- Top cap of a robot, over the upper end of a lift. A polished rod, 25.4 mm in diameter, slides up through it by 1,080 mm.
- Datum: the rod's axis, and the tops of two M4 spacers that carry the cover; x points to the rear.
- Spacers: at (−60, −30) and (−36, 10).
- Inside: a bearing block, x −110.5 to 19, y −70 to 19, between z −46 and −30; a brake, 46 mm in diameter, at (−17, −44), up to z −2.
- Below: the console's surface falls toward the rear at 22 degrees, then rises at 29 degrees. The valley is at x −30, z −175, and is rounded to 5 mm. The cover must not rub on it.
- Above: a hook on the rod comes down to z 36. A finger needs 25 mm under it.
- A hand may rest on it: 50 N. Visible, painted.
- 40 a year.

The cover must follow two slopes below and carry its own screw seats inside. At 40 a year I print it in ABS on its top face, sand it and paint it grey.

The walls are 3 mm. The body tapers from about 160 x 226 mm at the foot to 134 x 174 mm at the top, with the top edge rounded to 9 mm, and clears the bearing block all round. The lower edge is cut parallel to both console slopes, 2 mm off them. After painting, a strip of soft rubber, 3 mm wide and 1 mm thick, is glued under it. That leaves 1 mm under the rubber, and 0.57 mm at the valley's round. The cover hangs on its screws and stays clear as long as no hand leans on it.

The top lies 8.1 mm above the spacers, which leaves 28 mm under the hook. Inside, two 14 mm bosses reach down to the spacers and take countersunk M4 screws, so no head stands proud beside the rod. A hand's 50 N goes straight down through them only where it rests between them.

Near an edge it tips the cover. The top reaches some 90 mm to either side of the line through the bosses, and 50 N x 90 mm = 4.5 N m turns the 3 mm top about them by roughly 0.03 rad. Left free, the foot would move over 3 mm, 110 mm out, and a bare edge 0.8 mm off the console would rub on its paint. Hence the strip: a pressed cover lands on it with about 4.5 N m / 110 mm = 41 N. On 20 mm of its length that is 41 / (3 x 20) = 0.7 N/mm2, under which soft rubber gives by less than half its thickness, so the hard edge stays off the paint. The model below is the cover without the strip.

The rod's hole is 28 mm, 1.3 mm clear all round: the cover does not guide the rod and must not scratch it.

The part in FreeCAD (millimetres):

```python
"""Head cover, drawn in its place on the robot: the brief's datum lies at x 148, y 0, z 1491.87."""

import math
import FreeCAD as App
import Part
from FreeCAD import Vector

CLEARANCE = {3: 3.4, 4: 4.5, 5: 5.5, 6: 6.6, 8: 9}
SUNK_HEAD = {4: 9, 5: 11.2}
PLATE = 4.76
THICK = 6.35


def sin(degrees):
    return math.sin(math.radians(degrees))


def cos(degrees):
    return math.cos(math.radians(degrees))


BASE_Z = 28
FLOOR_Z = BASE_Z + THICK
POST_L = 146
DECK_Z = FLOOR_Z + POST_L
DECK_TOP = DECK_Z + PLATE
WALL = 3  # of the cover
COVER_GAP = 2  # to the console; a strip of soft rubber, 1 thick and not drawn, is glued under the edge
SHOULDER_Z, SHOULDER_SLOPE = 1240, 29  # the console's rear slope lies RIM_H above this plane
SHOULDER = App.Placement(Vector(0, 0, SHOULDER_Z), App.Rotation(Vector(0, 1, 0), -SHOULDER_SLOPE))
RIM_H = 10
SCREEN_X, SCREEN_Z, SCREEN_LEAN = -66, 1269, 29
HUMP_ABOVE = 114
HUMP_FALL = 22
HUMP_TOP = App.Placement(
    Vector(SCREEN_X + HUMP_ABOVE * sin(SCREEN_LEAN), 0, SCREEN_Z + HUMP_ABOVE * cos(SCREEN_LEAN)),
    App.Rotation(Vector(0, 1, 0), HUMP_FALL),
)
HEAD_COVER = [(1300, 17, 177, 113, 11), (1370, 18, 177, 110, 11), (1420, 21, 177, 103, 11), (1465, 30, 176, 95, 11), (1500, 41, 175, 87, 11)]
HEAD_EDGE, HEAD_BOSS_D, ROD_HOLE = 9, 14, 28
BUFFER_H = 10
LIFTS = {"Upper": (-44, 1080, 10), "Lower": (56, 810, 5)}  # y, stroke, height above the lowest as drawn
LIFT_RISE = 30
LIFT_Z = DECK_TOP + LIFT_RISE + PLATE
CARRIAGE_H = 126
TOP_BLOCK_H = 16
COVER_STANDOFF, COVER_SCREWS = 30, [(88, -30), (112, 10)]
ROD_X = 148


def column_length(lift):
    return LIFTS[lift][1] + CARRIAGE_H + 2 * BUFFER_H


def column_top(lift):
    return LIFT_Z + column_length(lift)


COVER_SEAT = column_top("Upper") + TOP_BLOCK_H + COVER_STANDOFF


def plate_between(x0, x1, y0, y1, corner, z):
    """The outline of a plate with round corners, at height z."""
    up = Vector(0, 0, 1)
    xa, xb, ya, yb = x0 + corner, x1 - corner, y0 + corner, y1 - corner
    return Part.Wire([
        Part.makeLine(Vector(xa, y0, z), Vector(xb, y0, z)),
        Part.makeCircle(corner, Vector(xb, ya, z), up, 270, 360),
        Part.makeLine(Vector(x1, ya, z), Vector(x1, yb, z)),
        Part.makeCircle(corner, Vector(xb, yb, z), up, 0, 90),
        Part.makeLine(Vector(xb, y1, z), Vector(xa, y1, z)),
        Part.makeCircle(corner, Vector(xa, yb, z), up, 90, 180),
        Part.makeLine(Vector(x0, yb, z), Vector(x0, ya, z)),
        Part.makeCircle(corner, Vector(xa, ya, z), up, 180, 270),
    ])


def below(plane, offset):
    """A large block whose top lies at that offset from the plane."""
    block = Part.makeBox(800, 800, 400, Vector(-400, -400, offset - 400))
    return block.transformed(plane.toMatrix())


def countersunk(shape, places, size, depth):
    r, head = CLEARANCE[size] / 2, SUNK_HEAD[size] / 2
    for x, y, z in places:
        shape = shape.cut(Part.makeCylinder(r, depth, Vector(x, y, z - depth)))
        shape = shape.cut(Part.makeCone(r, head, head - r, Vector(x, y, z - (head - r))))
    return shape


def head_cover_body(inset=0):
    sections = []
    for z, front, back, half, corner in HEAD_COVER:
        level = z - inset * (z == HEAD_COVER[-1][0])
        sections.append(plate_between(front + inset, back - inset, inset - half, half - inset, corner - inset, level))
    solid = Part.makeLoft(sections, True, False, False, 8)
    top_edges = [e for e in solid.Edges if e.CenterOfMass.z > HEAD_COVER[-1][0] - inset - 0.01]
    return solid.makeFillet(HEAD_EDGE - inset, top_edges)


top = HEAD_COVER[-1][0]
cover = head_cover_body().cut(head_cover_body(WALL))
cover = cover.cut(below(HUMP_TOP, COVER_GAP))
cover = cover.cut(below(SHOULDER, RIM_H + COVER_GAP))
for x, y in COVER_SCREWS:
    cover = cover.fuse(Part.makeCylinder(HEAD_BOSS_D / 2, top - COVER_SEAT - 1, Vector(x, y, COVER_SEAT)))
cover = countersunk(cover, [(x, y, top) for x, y in COVER_SCREWS], 4, top - COVER_SEAT)
cover = cover.cut(Part.makeCylinder(ROD_HOLE / 2, WALL + 2, Vector(ROD_X, 0, top - WALL - 1)))

result = cover
Part.show(result)
```
